We need the door of a control cabinet at the end of a warehouse cart. The cabinet's front is 880 × 900 mm, with a gasket 12 mm wide and 7 mm thick round its outer edge. The cart's end face lies 35 mm ahead of the cabinet's front, and the door must stay behind it.

From the door's middle, positive toward the lock and up, the hinge pins are at −430 mm, with leaves welded on at ±300 mm. Devices for standard 22.3 mm holes sit at (325, 192), (335, 255), (345, 98), (290, 98) and (235, 98), and the lock at (380, 5). A touch screen centred at (60, −55) needs a 150 × 210 mm opening and M4 screws on a 170 × 230 mm grid. Dust must stay out. Sixty a year.

A flat sheet this large would flex when someone hits a button, and would seal badly. I fold all four edges back into a pan, which stiffens the sheet and gives a narrow rim to press into the gasket.

The pan is 876 × 896 mm, 2 mm smaller than the cabinet on each side, so its rim lands within the gasket's 12 mm width. The rim is 20 mm deep. With the outer face 25 mm ahead of the cabinet it sinks 2 mm into the 7 mm gasket, and the face stays 10 mm behind the cart's end.

It is 2 mm DC01, with the six round holes, the screen's opening and its four 4.5 mm holes laser cut before folding. The corners are relieved for the folds, then welded up and ground, so no dust gets in. Edges are broken by 0.3 mm on both sides, for hands outside and the gasket inside, before powder coating.

CAD program (CadQuery, mm):

```python
"""Door. A pan whose rim sinks 2 mm into the 7 mm gasket: z = 0 is its outer face, x runs to the lock."""

import cadquery as cq

CLEAR = {3: 3.4, 4: 4.5, 5: 5.5, 6: 6.6, 8: 9, 10: 11, 12: 13.5, 16: 17.5}  # ISO 273 medium
EDGE_BREAK = 0.3  # ground on the cut edges that a hand meets, on pieces too large to tumble
CABINET = (330, 880, 900)
CABINET_Z = 830
SHEET = 2
RELIEF = 3
DOOR_DEPTH = 20
DOOR_INSET = 2
LOCK_AT = (380, 1285)
STOP_AT, LAMP_AT, BUTTONS_AT = (325, 1472), (335, 1535), ((345, 1378), (290, 1378), (235, 1378))
OPERATOR_HOLE = 22.3  # IEC 60947-5-1
SCREEN_AT = (60, 1225)
SCREEN_CUT = (150, 210)
SCREEN_SCREWS = (170, 230)


def channel(plane, span, reach):
    """A sheet folded up at both ends of its span, bent to an inner radius of SHEET."""
    side = span / 2
    bend = 2 * SHEET  # outer radius
    return (
        cq.Workplane(plane)
        .moveTo(-side, DOOR_DEPTH)
        .lineTo(-side, bend)
        .tangentArcPoint((-side + bend, 0), relative=False)
        .lineTo(side - bend, 0)
        .tangentArcPoint((side, bend), relative=False)
        .lineTo(side, DOOR_DEPTH)
        .lineTo(side - SHEET, DOOR_DEPTH)
        .lineTo(side - SHEET, bend)
        .tangentArcPoint((side - bend, SHEET), relative=False)
        .lineTo(-side + bend, SHEET)
        .tangentArcPoint((-side + SHEET, bend), relative=False)
        .lineTo(-side + SHEET, DOOR_DEPTH)
        .close()
        .extrude(reach, both=True)
    )


def is_cut_edge(edge):
    """The outline and the windows, without round holes, edges across the sheet and the lines where bends begin."""
    across = abs(edge.Length() - SHEET) < 1e-4
    bend_line = edge.Length() > 800 and edge.Center().z < DOOR_DEPTH / 2
    return not (edge.IsClosed() or across or bend_line)


DOOR = (CABINET[1] - 2 * DOOR_INSET, CABINET[2] - 2 * DOOR_INSET)
DOOR_Z = CABINET_Z + CABINET[2] / 2
as_cut = False

# The bend reliefs at the corners are welded up and ground before coating; they are drawn open
width, height = DOOR
corner = 2 * SHEET + RELIEF
door = channel("XZ", width, height / 2 - corner + 2).union(channel("YZ", height, width / 2 - corner + 2))

operators = (
    cq.Workplane("XY")
    .pushPoints([(y, z - DOOR_Z) for y, z in (STOP_AT, LAMP_AT, *BUTTONS_AT, LOCK_AT)])
    .circle(OPERATOR_HOLE / 2)
    .extrude(SHEET)
)
screen = cq.Workplane("XY", origin=(SCREEN_AT[0], SCREEN_AT[1] - DOOR_Z, 0))
window = screen.rect(*SCREEN_CUT).extrude(SHEET).edges("|Z").fillet(SHEET)
screws = screen.rect(*SCREEN_SCREWS, forConstruction=True).vertices().circle(CLEAR[4] / 2).extrude(SHEET)
door = door.cut(operators).cut(window).cut(screws)

if not as_cut:
    door = door.edges().filter(is_cut_edge).chamfer(EDGE_BREAK)  # the rim meets both hands and gasket

result = door
```
